The lid of a cleaning robot is a hollow plastic shell full of electronics, and its open underside needs closing against damp from the tanks below. Datum: the lid's centre, x right, y forward. Inside its rim the lid is about 346 mm wide and its front wall is at y 240. Six bosses for 2.9 mm tapping screws end level at x ±120, y −115; x ±130, y 20; and x ±104, y 152, 5 mm inside the rim. Two rubber catches with 9 mm necks must sit at x ±143, y 160, where they grip ball studs on the body. Hinge and handle need the space behind y −166. A breaker and two brake knobs stand up at x −104 and ±134, y −158. A magnet for the lid switch goes at x 106, y −157. 2,500 a year.

All bosses end at one level, so the liner can be flat: 2 mm ABS sheet, cut on a steel-rule die. A moulding tool would add nothing here. Lying on the bosses, its lower face stays 3 mm inside the rim, clear of what stands below.

The outline follows the lid's inner wall with a little over 1 mm of play. It ends straight at y −166 for hinge and handle. Both rear corners are cut out, to x −95 on the left for breaker and knob, and to x 120 on the right for the other knob. The sheet between still reaches the magnet's place, where the magnet is glued on.

Eight 3.4 mm holes take the screws. Two 9 mm holes hold the catches. The six bosses alone would leave each catch about 40 mm from a screw. That is too far: taken as a strip 40 mm wide, with ABS at 2,200 MPa, the sheet would bow 10 × 40³ / (3 × 2,200 × 26.7) = 3.6 mm for every 10 N on a catch, and give where the catch should snap on and off its stud. So two more screws sit at x ±129, y 157, 14 mm from the catches, and the same 10 N bows the sheet by less than 0.5 mm.

Bosses for these two are asked of the lid's designer: 12 mm across, with 2.4 mm holes 11 mm deep, ending level with the six. The lid's roof, 43 mm above their ends, is painted and in sight there, and a thick boss moulded on it would leave a sink mark. A short boss hung on thin ribs would leave none, but the mould could not draw from behind it. So each is a length of ABS rod, glued under the roof. For every 10 N on a catch the glue bears 16 N on 113 mm², or 0.14 MPa, which is little for a structural adhesive.

The model, in build123d:

```python
"""Lid liner."""

import math
from build123d import *

THIN = 2
DRAFT = 1
FLANK_R, WIDEST_Y = 1100, -52  # bow of the flanks, and where the body is widest
NECK = (178, -246, 245, 136, 78, 300, 340)
LID_H = 51
COLLAR_SCREWS, LID_STUDS, LID_RESTS = ([(-x, y), (x, y)] for x, y in ((80, -160), (143, 160), (80, 232)))  # in the lid's frame
BREAKER_AT = (-104, -157)
RELEASE_AT = (134, -158)
LINER_SCREWS = [(s * x, y) for s in (-1, 1) for x, y in ((120, -115), (130, 20), (104, 152), (129, 157))]  # the last holds the sheet close to its catch
Z = Vector(0, 0, 1)
CUT = Mode.SUBTRACT
FAR = 700


def slope(degrees):
    return math.tan(math.radians(degrees))


def brick(xs, ys, zs):
    (x0, x1), (y0, y1), (z0, z1) = sorted(xs), sorted(ys), sorted(zs)
    return Solid.make_box(x1 - x0, y1 - y0, z1 - z0, Plane((x0, y0, z0)))


def both(half):
    return -half, half


def block(xs, ys, zs, mode=Mode.ADD):
    add(brick(xs, ys, zs), mode=mode)


def peg(d, at, way, length, draft=0):
    """A cylinder from a point; with draft it narrows on its way."""
    plane = Plane(origin=at, z_dir=way)
    return Solid.make_cone(d / 2, d / 2 - length * slope(draft), length, plane) if draft else Solid.make_cylinder(d / 2, length, plane)


def holes(d, points, way, depth, draft=0):
    add([peg(d, at, way, depth, draft) for at in points], mode=CUT)


def level(points, z):
    return [(x, y, z) for x, y in points]


def pad(plane, w, h, r, length, draft=DRAFT):
    """A rounded rectangle drawn out along the plane's normal; it narrows by the draft."""
    ends = []
    for height, less in ((0, 0), (length, length * slope(draft))):
        with BuildSketch(plane.offset(height)) as outline:
            RectangleRounded(w - 2 * less, h - 2 * less, r - less)
        ends.append(outline.sketch.face())
    return Solid.make_loft([end.outer_wire() for end in ends], True) if draft else Solid.extrude(ends[0], plane.z_dir * length)


def plan(row, inset=0):
    """An outline of eight tangent arcs."""
    half, rear, front, rear_corner, front_corner, rear_bow, front_bow = row
    flank, right = Vector(half - FLANK_R, WIDEST_Y), []
    for end, corner, bow, way in ((rear, rear_corner, rear_bow, -1), (front, front_corner, front_bow, 1)):
        hub = Vector(0, end - way * bow)
        span, a, b = hub - flank, FLANK_R - corner, bow - corner
        along, u = (a * a - b * b + span.length ** 2) / (2 * span.length), span.normalized()
        centre = flank + u * along + Vector(-u.Y, u.X) * (way * math.sqrt(a * a - along * along))
        to_end, to_flank = (centre - hub).normalized(), (centre - flank).normalized()
        right += [centre + v * (corner - inset) for v in (to_end, (to_end + to_flank).normalized(), to_flank)][::-way]
    right[3:3] = [Vector(half - inset, WIDEST_Y)]
    points = [*right, Vector(0, front - inset), *(Vector(-p.X, p.Y) for p in right[::-1]), Vector(0, rear + inset), right[0]]
    return Wire([Edge.make_three_point_arc(*points[k:k + 3]) for k in range(0, 16, 2)])


def slab(row, inset, z0, z1, lean=0):
    """A plan drawn up from z0 to z1, where it is smaller by lean."""
    foot = Pos(Z=z0) * plan(row, inset)
    return Solid.make_loft([foot, Pos(Z=z1) * plan(row, inset + lean)], True) if lean else Solid.extrude(Face(foot), Z * (z1 - z0))


with BuildPart() as liner:
    add(slab(NECK, 6, -LID_H + 5 - THIN, -LID_H + 5))
    block(both(FAR), (-FAR, -166), both(FAR), CUT)
    for d, points in ((3.4, LINER_SCREWS), (9, LID_STUDS)):
        holes(d, level(points, -LID_H), Z, 10)
    for s, x in ((-1, -BREAKER_AT[0] - 9), (1, RELEASE_AT[0] - 14)):  # room for the breaker and the brakes' knobs
        add(pad(Plane((s * (x + 50), RELEASE_AT[1] - 10, -LID_H)), 100, 50, 6, 10, 0), mode=CUT)

result = liner.part
```
